- Hinge for one jaw of a sprue gripper; 4,000 a year.
- Datum: the pin's middle, distances along its axis to both sides, mm.
- Jaw: bore 6 H7, out to 5.0. It swings 13° per cycle, five million times.
- Loose steel plates: 5.15 to 6.15.
- Alloy cheeks: bores 6 H7, from 6.15 to 11.0. Each outer face may stand 0.1 further out, as the bar varies.
- Outside each cheek: a pocket 10 wide, 1.5 deep, running rearward.
- Retained by DIN 6799 E-rings, size 4, 0.7 thick, 9 across, slid on along the pocket.
- A fitter must be able to push the pin out by hand tools.
- Load: 670 N across, from the jaw.
- Greased; dust and condensation.
- Room: 17 from the middle at each end.

A plain pin with a ring at each end can be drawn either way, so both ends are turned alike from C45 bar. It is then hardened and centreless ground for the jaw's swing, and nickel plated against rust.

The diameter is 5.97: free in the 6 H7 bores, so it pushes out by hand. With half of 670 N acting 6.1 from the middle of each cheek's bearing, bending is 335 x 6.1/20.9 = 98 MPa. Pressure in the jaw is 670/(6 x 10) = 11 MPa.

The grooves are 4 across and 0.75 wide, as the rings need. They start 11.15 from the middle, 0.15 outside the pocket's floor, so the rings still go on when the cheek stands 0.1 further out. They lie beyond the cheeks, where the pin carries no bending.

One millimetre of pin remains outside each groove to back the ring. That makes 25.8 overall. Chamfers of 0.3 lead the pin through the stack.

CAD program (CadQuery, mm):

```python
"""Pivot pin."""

import cadquery as cq

BODY_SIDE = 25
PIVOT_D = 6  # H7
POCKET_DEPTH = 1.5
PIN_D = PIVOT_D - 0.03
RING_GROOVE_D = 4
RING_GROOVE_WIDTH = 0.75
RING_GROOVE_Z = BODY_SIDE / 2 - POCKET_DEPTH + 0.15  # the rings still go on where the bar is 0.2 over size
PIN_END = 1
PIN_LENGTH = 2 * (RING_GROOVE_Z + RING_GROOVE_WIDTH + PIN_END)
PIN_CHAMFER = 0.3

pin = (
    cq.Workplane("XY")
    .circle(PIN_D / 2)
    .extrude(PIN_LENGTH / 2, both=True)
    .faces("<Z or >Z")
    .edges()
    .chamfer(PIN_CHAMFER)
)

for z in (RING_GROOVE_Z, -RING_GROOVE_Z - RING_GROOVE_WIDTH):
    groove = (
        cq.Workplane("XY", origin=(0, 0, z))
        .circle(PIN_D)
        .circle(RING_GROOVE_D / 2)
        .extrude(RING_GROOVE_WIDTH)
    )
    pin = pin.cut(groove)

result = pin
```
